- Carries the display and four key switches behind the sloping front panel of a laboratory block heater. Design its outline, mounting holes and key-switch holes; circuit layout follows separately.
- Datum: centre of the panel's face, x to the right, y up along the panel. The board lies parallel to the panel.
- Mounting: four moulded bosses at (±65, 12) and (±28, -23). Their ends lie 11.0 mm behind the datum face and meet the board's front. Each has a 2.4 mm pilot hole for a 2.9 mm tapping screw.
- Keys: centres at x = ±14 and ±42, y = -14. Each switch has four legs of 0.6 x 0.7 mm, spaced 6.5 mm in x and 4.5 mm in y, reaching 3.5 mm behind its seat.
- Display window: 114 x 22 mm, centred at (0, 12).
- Room: 143 x 62 mm, centred on the datum.
- Load: 5 N on a key.
- Rooms of 15 to 30 °C, warmer inside the case; closed panel; 5 V circuit.
- 4,000 a year.

The board has to hold four switches in line with their keys and back the whole display window. I use 1.6 mm FR4, which insulates and takes etched copper tracks; it is drilled and routed to outline.

- **Outline:** 140 x 56 mm leaves 1.5 mm at each side and 3 mm above and below in the room given. It reaches 13 mm past the window at each end, and leaves 3.4 mm of board outside the mounting holes. The corners have a 2 mm radius.
- **Mounting:** four 3.2 mm holes give the 2.9 mm screws 0.15 mm all round. The lower two fall between the keys, so every key is 16.6 mm from a screw and its push is carried close by.
- **Switches:** sixteen 1.1 mm holes take the legs, which measure 0.92 mm across their corners. Through 1.6 mm of board, 1.9 mm of leg is left for soldering.
- **Key height:** the front face rests on the bosses and also seats the switches, so variation in board thickness does not change the gap at the keys.

The part in OpenSCAD (millimetres):

```openscad
// Control board. x and y are the brief's; z = 0 is the board's back, 12.6 mm behind the panel's face,
// and the front, which seats the switches, faces +z.

$fn = 96;

KEYS = [-42, -14, 14, 42];
KEY_UP = -14;
PCB_T = 1.6;
PCB_R = 2;
PCB_HOLE = 3.2;
CONTROL_PCB = [140, 56];
CONTROL_HOLES = [[-65, 12], [65, 12], [-28, -23], [28, -23]];
SWITCH_LEGS = [6.5, 4.5];
LEG_HOLE = 1.1;

module rounded_rectangle(size, r) {
    offset(r = r)
        square([size[0] - 2 * r, size[1] - 2 * r], center = true);
}

module bare_board(size, holes) {
    difference() {
        rounded_rectangle(size, PCB_R);
        for (p = holes)
            translate(p)
                circle(d = PCB_HOLE);
    }
}

module switch_holes() {
    for (x = [-1, 1], y = [-1, 1])
        translate([x * SWITCH_LEGS[0] / 2, y * SWITCH_LEGS[1] / 2])
            circle(d = LEG_HOLE);
}

linear_extrude(height = PCB_T)
    difference() {
        bare_board(CONTROL_PCB, CONTROL_HOLES);
        for (x = KEYS)
            translate([x, KEY_UP])
                switch_holes();
    }
```
